Two of these members tie together the side plates of a glass lifter's head, whose inner faces are 380 mm apart. Measured from the member's own axis and mid-length, one carries a bracket of two plates, centred 20 mm either side of the middle, whose pin lies 70 mm ahead and 8 mm below, where a cylinder pulls forward and down at about 45° with up to 13 kN in normal work, and with 40 kN at the relief valve's 16 MPa if the glass catches as it is turned up. The other carries a bracket 130 mm off the middle, its pin also 70 mm ahead, which takes up to 20 kN along the member; both must be the same part, for 300 a year.

The first bracket both bends and twists its member, and a closed section resists both. I use S355 hollow section, 60 × 60 × 4 mm, sawn to 380 mm and welded between the plates.

Even if the ends gave no restraint, 13 kN, half of it 170 mm from each end, makes 1.1 kN m. The section modulus is about 14.5 cm³, and since the pull runs towards a corner the two directions add up to roughly 110 MPa. The pull passes 42 mm from the axis, and the twist of 0.55 kN m, shared by both ends, adds only 11 MPa of shear. If the glass catches, 40 kN raises these to about 332 and 34 MPa, together some 337 MPa against a yield of 355: the tube holds, but with free ends it would have only 5% to spare. In the second place, 20 kN at 70 mm bends the tube by at most 1.4 kN m, or 97 MPa.

The flat faces let the brackets sit square for welding. The tube needs no holes, so one saw cut makes both.

The part in CadQuery (millimetres):

```python
"""Shift tube, its axis along z: one end lies on z = 0, its mid-length on z = 190."""

import cadquery as cq

POST = 60
POST_WALL = 4
SHIFT_Y = 190

w = POST
h = POST
wall = POST_WALL
length = 2 * SHIFT_Y

outer = cq.Workplane("XY").rect(w, h).extrude(length).edges("|Z").fillet(2 * wall)
inner = (
    cq.Workplane("XY")
    .rect(w - 2 * wall, h - 2 * wall)
    .extrude(length)
    .edges("|Z")
    .fillet(wall)
)

result = outer.cut(inner)
```
